This pod holds a side-scan sonar array on the port flank of a towed hull, 315 mm across. 15 a year, for the sea down to 200 m.

Lengths run from the pod's front end, heights from a radius 80° round from the keel, along which the array looks.

- Length 753 mm, between two end caps.
- Array: 12 mm thick, face 175 mm from the hull's axis, middle at 400. A 690 x 45 bar and a 205 x 93 stem share a top edge 10 below the radius; all corners are rounded to 5.
- Its M5 threads open at the back: ±300 from the middle, 44 below; ±70, 85 below.
- Its lead leaves the back at 167 from the pod's front end, 33 below; the plug needs a 26 mm hole.
- Steel sleeves, 7.5 mm with 11 mm flanges seated 165 from the axis, hold the pod: seven at 39, 151 ... 711, 81.5° from the keel; six at 39 ... 599, 31° from it.
- Temperature changes by 25 K.

HDPE takes up almost no water and is slightly lighter than the sea, so a solid pod costs no buoyancy. A block is routed to shape; 15 a year would not repay a mould.

The array lies in a pocket 12 mm deep with 0.5 mm of room above and below and 2 mm at each end, flush with the face. Its screws come from the hull's side through 5 mm of plastic. The lower flank slopes back into the hull, and the back is cut to the hull's radius.

HDPE grows about 0.15 mm per metre and kelvin. From the middle sleeves at 375 mm to the farthest ones is 336 mm, which moves 336 × 0.00015 × 25 = 1.3 mm. The two holes at 375 are therefore round and the other eleven are slots with 1.3 mm of travel each way. They are 7.8 mm wide for the sleeves and 11.5 for the flanges, so the pod slides under them.

The pod must slide along the array too. With ceramic elements inside, the array grows far less than HDPE. The pocket's ends, 347 mm from the array's middle, move up to 347 × 0.00015 × 25 = 1.3 mm; with 0.5 mm of room the pod would squeeze the array in the cold, so they have 2 mm. At the outer screws the plastic moves up to 300 × 0.00015 × 25 = 1.1 mm; round 5.5 mm holes would give 0.25 mm, and the screws would bend. Their holes and counterbores are therefore slots with 1.3 mm of travel each way. These two screws are drawn up only lightly and set in threadlocker, so that the plastic slides under their heads. The inner two holes are round and keep the array in place: the plastic moves 70 × 0.00015 × 25 = 0.26 mm there, which their 0.25 mm of play takes but for a hundredth.

CAD program (FreeCAD, mm):

```python
"""Port pod."""

import FreeCAD as App
import Part
from FreeCAD import Vector

LENGTH = 3200
HULL_R = 157.5
SEAT_R = HULL_R + 0.05
POD_ANGLE, POD_LENGTH, POD_FACE = 80, 753, 175
POD_SECTION = ((21, 150), (21, 160), (11, POD_FACE), (-107, POD_FACE), (-121, 172.5), (-135, 95), (-124, 87))  # (u, n); the ends lie inside the hull
POD_SLIDE = 1.3  # the pod is fixed at its middle screws, and its ends move so far in 25 K
POD_SCREWS, POD_HIGH_ANGLE, POD_LOW_ANGLE = [39 + 112 * k for k in range(7)], 81.5, 31
POD_SEAT = 165
POD_COUNTERBORE, POD_SLEEVE_WAY = 11.5, 7.8
ARRAY_X, ARRAY_BAR, ARRAY_STEM, ARRAY_TOP, ARRAY_THICK, ARRAY_CORNER = 400, (690, 45), (205, 93), -10, 12, 5
ARRAY_SCREWS, ARRAY_SEAT, ARRAY_LEAD = ((-300, -44), (300, -44), (-70, -85), (70, -85)), 158, (167, -33)
ARRAY_ROOM, ARRAY_END_ROOM = 0.5, 2  # above and below the array, and at its ends, where the pocket moves 1.3 in 25 K
LEAD_HOLE = 26  # in pod and shell; it passes the array's moulded plug
CLEARANCE = {3: 3.4, 4: 4.5, 5: 5.5, 6: 6.6, 8: 9, 10: 11, 16: 17.5}
COUNTERBORE = {3: 6.5, 4: 8, 5: 9.5, 6: 13, 10: 21, 16: 32}


def outline(points):
    return Part.Face(Part.makePolygon(points + points[:1]))


def hull_body(r=HULL_R):
    hull = Part.makeCylinder(r, 2 * LENGTH, Vector(-LENGTH, 0, 0), Vector(1, 0, 0))
    return hull.rotated(Vector(0, 0, 0), Vector(1, 0, 0), 180)  # keeps the seam away from the pod


POD_ROWS = ((POD_SCREWS, POD_HIGH_ANGLE), (POD_SCREWS[:-1], POD_LOW_ANGLE))


def array_pocket():
    bar = ARRAY_BAR[0] / 2 + ARRAY_END_ROOM
    stem = ARRAY_STEM[0] / 2 + ARRAY_END_ROOM
    top = ARRAY_TOP + ARRAY_ROOM
    bar_low = ARRAY_TOP - ARRAY_BAR[1] - ARRAY_ROOM
    stem_low = ARRAY_TOP - ARRAY_STEM[1] - ARRAY_ROOM
    corners = [(-stem, stem_low), (stem, stem_low), (stem, bar_low), (bar, bar_low),
               (bar, top), (-bar, top), (-bar, bar_low), (-stem, bar_low)]
    face = outline([Vector(ARRAY_X + x, y, POD_FACE - ARRAY_THICK) for x, y in corners])
    pocket = face.extrude(Vector(0, 0, ARRAY_THICK))
    upright = [e for e in pocket.Edges if e.BoundBox.ZLength > ARRAY_THICK / 2]
    return pocket.makeFillet(ARRAY_CORNER + ARRAY_ROOM, upright)


def slot(x, y, z, width, height):
    """A slot along x that stands on z and lets a screw slide both ways."""
    r = width / 2
    a, b = x - POD_SLIDE, x + POD_SLIDE
    wire = Part.Wire([
        Part.LineSegment(Vector(a, y - r, z), Vector(b, y - r, z)).toShape(),
        Part.Arc(Vector(b, y - r, z), Vector(b + r, y, z), Vector(b, y + r, z)).toShape(),
        Part.LineSegment(Vector(b, y + r, z), Vector(a, y + r, z)).toShape(),
        Part.Arc(Vector(a, y + r, z), Vector(a - r, y, z), Vector(a, y - r, z)).toShape(),
    ])
    return Part.Face(wire).extrude(Vector(0, 0, height))


def pod_slots(row, angle, width, z, height):
    """A round hole at the middle screw, and slots at the others."""
    slots = []
    for k, x in enumerate(row):
        if k == len(POD_SCREWS) // 2:
            tool = Part.makeCylinder(width / 2, height, Vector(x, 0, z))
        else:
            tool = slot(x, 0, z, width, height)
        slots.append(tool.rotated(Vector(0, 0, 0), Vector(1, 0, 0), POD_ANGLE - angle))
    return slots


def array_slots(width, z, height):
    """Slots at the array's outer screws, under whose heads the pod slides."""
    return [slot(ARRAY_X + x, u, z, width, height) for x, u in ARRAY_SCREWS[:2]]


POD_WALL = 14  # more than stands above or below the seat of a sleeve or of an outer array screw


def pod_holes():
    """The way for the array's lead, and its inner screws' holes from the back."""
    holes = [Part.makeCylinder(LEAD_HOLE / 2, POD_WALL, Vector(*ARRAY_LEAD, POD_FACE - ARRAY_THICK - POD_WALL))]
    for x, u in ARRAY_SCREWS[2:]:
        back = Vector(ARRAY_X + x, u, ARRAY_SEAT - 32)
        holes.append(Part.makeCylinder(CLEARANCE[5] / 2, 38, back))
        holes.append(Part.makeCylinder(COUNTERBORE[5] / 2, 32, back))
    return holes


pod = outline([Vector(0, u, n) for u, n in POD_SECTION]).extrude(Vector(POD_LENGTH, 0, 0))
pod = pod.cut(hull_body(SEAT_R))
pod = pod.cut(array_pocket())

tools = pod_holes()
tools += array_slots(CLEARANCE[5], ARRAY_SEAT, POD_WALL)
tools += array_slots(COUNTERBORE[5], ARRAY_SEAT - POD_WALL, POD_WALL)
for row, angle in POD_ROWS:
    tools += pod_slots(row, angle, POD_COUNTERBORE, POD_SEAT, POD_WALL)
    tools += pod_slots(row, angle, POD_SLEEVE_WAY, POD_SEAT - POD_WALL, POD_WALL)
for tool in tools:
    pod = pod.cut(tool)

result = pod.removeSplitter()
Part.show(result)
```
